The floor of a 500 g sumo robot carries everything, and its front edge slides on the ring to lift opponents. Datum: x from the middle, y back from the front wall, z up from the floor's top; mm.

- Robot within 100 x 100
- Tyres: 30 diameter, x ±26.5 to ±46.5, axle y 58.5, z 8.5; tyres and front edge touch the ring
- M3 clearance: posts (±44, 5.8), (0, 71); sensors (±12.7, 6), (±43.5, 12.8), (±43.5, 38.2); weights (±20, 80)
- M2 screws from above, no nuts: (±19.5, 48.2), (±19.5, 68.8), (±29.4, 7.2)
- M3 screws from below, no nuts: (±20, 14), (0, 46)
- 4.7 pegs: (±19.5, 58.5), (±19, 7.2), (±36.5, 7.2)
- Downward eyes, 2.9 x 3.6: (±25.2, 7.2)
- Battery tray passes through: 61.4 x 18.9, corners R2, centred y 27.5
- 400 N rearward on the front edge; 5 N down
- 200 a year

The floor needs a hard sliding edge and threads without nuts, so I use 304 stainless sheet, laser-cut with one bend. At 1.5 mm an M3 thread gets three turns; at 1 mm it would get two.

The wedge runs the full 99.5 mm width and drops 20 degrees over 10.5 mm. The robot leans 1.1 degrees nose down to rest on it. The 400 N ram acts 3.7 mm below the middle of the flat sheet: 400 × 3.7 / (99.5 × 1.5² / 6) = 40 MPa at the bend. Beside the tray's opening about 36 mm of width is left, and the same moment gives 110 MPa, under the steel's yield of about 200 MPa.

The wide part stops at y 45, which leaves just under 1 mm to the tread. Behind it a tail 51 mm wide runs between the wheels with 1 mm a side, on to y 87 for the owner's weights. Peg holes are 5 mm, and the tray's opening has 0.2 mm all round. The nine threads are tapped after cutting.

The model, in FreeCAD:

```python
"""Base."""

import math
import FreeCAD as App
import Part
from FreeCAD import Vector

SHEET = 1.5
BEND_R = 1.5  # inside
BEND_OUT = BEND_R + SHEET
CORNER_R = 1
M3_CLEAR = 3.4
PRINT_PLAY = 0.2
PEG_HOLE = 5
BASE_W = 99.5  # under the class limit of 100 by more than the laser strays
BASE_BACK = 45  # end of the wide part
TAIL_W = 51  # of the tail between the wheels
TAIL_END = 87
TAIL_R = 3
WEDGE_ROOT = -0.5
WEDGE_L = 10.5
WEDGE_ANGLE = 20
BALLAST_HOLES = [(-20, 80), (20, 80)]  # for the owner's weights, up to the class limit
POST_X, POST_Y = 44, 5.8
REAR_POST_Y = 71
POSTS = [(-POST_X, POST_Y), (POST_X, POST_Y), (0, REAR_POST_Y)]
SENSOR_HOLES_APART, SENSOR_HOLES_BACK = 25.4, 3.5
FRONT_SENSOR_Y = 2.5
SIDE_SENSOR_X, SIDE_SENSOR_Y = 47, 25.5
FRONT_SENSOR_BOLTS = [(s * SENSOR_HOLES_APART / 2, FRONT_SENSOR_Y + SENSOR_HOLES_BACK) for s in (-1, 1)]
SIDE_SENSOR_BOLTS = [(s * (SIDE_SENSOR_X - SENSOR_HOLES_BACK), SIDE_SENSOR_Y + t * SENSOR_HOLES_APART / 2) for s in (-1, 1) for t in (-1, 1)]
EDGE_X, EDGE_Y = 25.2, 7.2
EDGE_HOLE_X = 4.2
EDGE_WINDOW = (4.2, 5.4)
EDGE_SCREWS = [(s * (EDGE_X + EDGE_HOLE_X), EDGE_Y) for s in (-1, 1)]
HOLDER_PEGS = [(19, EDGE_Y), (36.5, EDGE_Y)]
AXLE_Y = 58.5
MOUNT_L = 12
MOUNT_X = (TAIL_W - MOUNT_L) / 2
CRADLE_PEGS = [(-MOUNT_X, AXLE_Y), (MOUNT_X, AXLE_Y)]
EAR_APART = 20.6
MOUNT_BOLTS = [(s * MOUNT_X, AXLE_Y + t * EAR_APART / 2) for s in (-1, 1) for t in (-1, 1)]
BATTERY_L = 58
BATTERY_W = 15.5
BATTERY_Y, BATTERY_PLAY = 27.5, 0.5
TRAY_WALL = 1.2
TRAY_R = 2
TRAY_L, TRAY_W = (size + 2 * (BATTERY_PLAY + TRAY_WALL) for size in (BATTERY_L, BATTERY_W))
TRAY_SCREWS = [(-20, 14), (20, 14), (0, 46)]  # before and behind the opening, so that the tray bridges it
TAPPED = {2: MOUNT_BOLTS + EDGE_SCREWS, 3: TRAY_SCREWS}  # in the base, by thread
WEDGE_EDGE_Y = WEDGE_ROOT - BEND_R * math.sin(math.radians(WEDGE_ANGLE)) - WEDGE_L * math.cos(math.radians(WEDGE_ANGLE))
WEDGE_EDGE_Z = -BEND_OUT + BEND_R * math.cos(math.radians(WEDGE_ANGLE)) - WEDGE_L * math.sin(math.radians(WEDGE_ANGLE))


def bend_section(centre, start, angle):
    """The sheet's section through a bend about centre."""
    def points(radius):
        turns = [math.radians(start + angle * part) for part in (0, 0.5, 1)]
        return [centre + Vector(0, radius * math.cos(a), radius * math.sin(a)) for a in turns]

    inside, outside = points(BEND_R), points(BEND_OUT)
    edges = [
        Part.Arc(*inside).toShape(),
        Part.LineSegment(inside[2], outside[2]).toShape(),
        Part.Arc(*reversed(outside)).toShape(),
        Part.LineSegment(outside[0], inside[0]).toShape(),
    ]
    return Part.Face(Part.Wire(edges))


def upright_edges(shape):
    """The edges through the sheet's thickness."""
    return [e for e in shape.Edges if e.BoundBox.ZLength > SHEET / 2]


def hole(x, y, diameter):
    """A round cutter through the sheet."""
    return Part.makeCylinder(diameter / 2, SHEET, Vector(x, y, -SHEET))


def window(x, y, length, width, radius):
    """A cutter through the sheet with rounded corners, centred on x, y."""
    box = Part.makeBox(length, width, SHEET, Vector(x - length / 2, y - width / 2, -SHEET))
    return box.makeFillet(radius, upright_edges(box))


def base_plate():
    """The flat part of the base, behind the wedge's bend, without its tapped holes."""
    wide = Part.makeBox(BASE_W, BASE_BACK - WEDGE_ROOT, SHEET, Vector(-BASE_W / 2, WEDGE_ROOT, -SHEET))
    tail = Part.makeBox(TAIL_W, TAIL_END - WEDGE_ROOT, SHEET, Vector(-TAIL_W / 2, WEDGE_ROOT, -SHEET))
    plate = wide.fuse(tail).removeSplitter()
    for y, radius in ((BASE_BACK, CORNER_R), (TAIL_END, TAIL_R)):
        plate = plate.makeFillet(radius, [e for e in upright_edges(plate) if abs(e.CenterOfMass.y - y) < 0.01])
    cutters = [hole(x, y, M3_CLEAR) for x, y in POSTS + FRONT_SENSOR_BOLTS + SIDE_SENSOR_BOLTS + BALLAST_HOLES]
    cutters += [hole(x, y, PEG_HOLE) for x, y in CRADLE_PEGS + [(s * x, y) for s in (-1, 1) for x, y in HOLDER_PEGS]]
    cutters += [window(x, EDGE_Y, *EDGE_WINDOW, CORNER_R) for x in (-EDGE_X, EDGE_X)]
    cutters.append(window(0, BATTERY_Y, TRAY_L + 2 * PRINT_PLAY, TRAY_W + 2 * PRINT_PLAY, TRAY_R + PRINT_PLAY))
    return plate.cut(cutters)


plate = base_plate()
bend = bend_section(Vector(-BASE_W / 2, WEDGE_ROOT, -BEND_OUT), 90, WEDGE_ANGLE).extrude(Vector(BASE_W, 0, 0))
wedge = Part.makeBox(BASE_W, WEDGE_L, SHEET, Vector(-BASE_W / 2, 0, 0))
wedge.rotate(Vector(0, 0, 0), Vector(1, 0, 0), WEDGE_ANGLE)
wedge.translate(Vector(0, WEDGE_EDGE_Y, WEDGE_EDGE_Z))
base = plate.multiFuse([bend, wedge]).removeSplitter()
base = base.cut([hole(x, y, d) for d, places in TAPPED.items() for x, y in places])

result = base
Part.show(result)
```
